A door handle is a tube of 25 mm outside and 21 mm inside diameter, held between two door cheeks by one M6 screw at each end. The plug gives that screw its thread: measured from the tube's end, which bears on the cheek, the screw reaches 13 mm in along the axis and is tightened to 5 N m. Each end also carries half of a 5 kg door, about 25 N, in a dry laboratory, and 80 plugs are needed a year.

The plug has to hold a thread and must not turn in the tube while the screw is tightened. I turn it from 6061 bar and bond it in. Its 20.8 mm diameter leaves 0.1 mm all round for adhesive.

The length is 16 mm: 13 mm of thread for the screw, more than twice its diameter, and 3 mm to spare. The M6 thread goes right through, so the tap has a free way out.

The bond is about 15 mm long. At 5 N m its shear stress is 5,000/(π x 20.8 x 15 x 10.4) = 0.5 MPa. The screw's pull loads the bond more. It is about 5,000/(0.2 x 6) = 4,200 N, and if the plug sits a hair inside the tube's end, the bond takes all of it: 4,200/(π x 20.8 x 15) = 4.3 MPa. A structural epoxy holds 15 MPa or more on clean, abraded aluminium, so it bears both. A 1 mm chamfer at the inner end leads the plug into the tube. The other end is square and lies flush with the tube, so the screw clamps both against the cheek.

The part in build123d (millimetres):

```python
"""Handle plug."""

from build123d import *

HANDLE_D = 25
HANDLE_WALL = 2
HANDLE_PLUG = 16


def contour(corners, mode=Mode.ADD):
    with BuildSketch() as shape:
        Polygon(*[corner[:2] for corner in corners], align=None)
        for u, v, *radius in corners:
            if radius:
                fillet(shape.vertices().sort_by_distance((u, v, 0))[0], radius[0])
    add(shape.sketch, mode=mode)


def turned(profile):
    """Revolves corners (radius, z) about z."""
    with BuildSketch(Plane.XZ) as section:
        contour(profile)
    revolve(section.sketch, axis=Axis.Z)


r = HANDLE_D / 2 - HANDLE_WALL - 0.1
with BuildPart() as plug:
    turned([(3, 0), (r, 0), (r, HANDLE_PLUG - 1), (r - 1, HANDLE_PLUG), (3, HANDLE_PLUG)])

result = plug.part
```
